Round a robot's shoulder reducer, sixteen M8 screw heads and the edge of a 184 mm recess would lie open to dirt and spatter; they need a guard. Zero is the reducer's flange face, flush with the turret. The screws stand on a 167 circle and pull with about 27 kN each; their heads are 13 across and 8 high. Inside the circle the reducer's body, 150 across, rises 13. The upper arm turns overhead: its hub, 176 across, is 18 up, and the rest of it 22 up, but for a lug that meets rubber stops. Lug and stops lie outside a radius of 101. One goes on each robot, 300 a year.

The reducer's own screws can clamp the ring, so their pull decides the material. Under each head, 27 kN on the annulus between 13 and 9 mm (69 mm²) is about 390 MPa, which would sink into aluminium. The ring is turned from S355, and only its rim is painted: paint under the heads would creep and loosen them.

In section it is an L. A flat web, 5 thick, lies on the flange with a bore of 150.5 round the reducer's body and sixteen 9 mm holes. A skirt stands at its edge, 184 inside and 196 outside. It covers the recess's edge by 6 mm, clears the screw heads by 2 and stays 3 short of the rubber stops. At 16 high it rises 3 above the heads, and leaves 2 mm below the level of the turning hub.

CAD program (FreeCAD, mm):

```python
"""J2 ring."""

import math

import FreeCAD as App
import Part
from FreeCAD import Vector

CLEARANCE = {3: 3.4, 4: 4.5, 5: 5.5, 6: 6.6, 8: 9, 10: 11, 12: 13.5}


def polar(radius, angle):
    return radius * math.cos(math.radians(angle)), radius * math.sin(math.radians(angle))


def bolt_circle(pcd, count, start=0):
    return tuple(polar(pcd / 2, start + 360 * k / count) for k in range(count))


def turned(profile):
    """The solid that a profile of (radius, height) sweeps round the z axis."""
    points = [Vector(r, 0, z) for r, z in profile]
    outline = Part.Face(Part.makePolygon(points + points[:1]))
    return outline.revolve(Vector(0, 0, 0), Vector(0, 0, 1), 360)


J2_UNIT_PCD = 167
J2_UNIT_SCREWS = 16
J2_UNIT_SCREW = 8
J2_UNIT_BODY_D = 150

J2_RING_WEB = 5
J2_RING_BORE = J2_UNIT_BODY_D / 2 + 0.25
J2_RING = turned([
    (97.5, 0), (98, 0.5), (98, 15.5), (97.5, 16),
    (92, 16), (92, J2_RING_WEB), (J2_RING_BORE, J2_RING_WEB), (J2_RING_BORE, 0),
])
J2_RING_HOLES = [
    Part.makeCylinder(CLEARANCE[J2_UNIT_SCREW] / 2, J2_RING_WEB + 2, Vector(x, y, -1))
    for x, y in bolt_circle(J2_UNIT_PCD, J2_UNIT_SCREWS, 180 / J2_UNIT_SCREWS)
]

result = J2_RING.cut(J2_RING_HOLES)
Part.show(result)
```
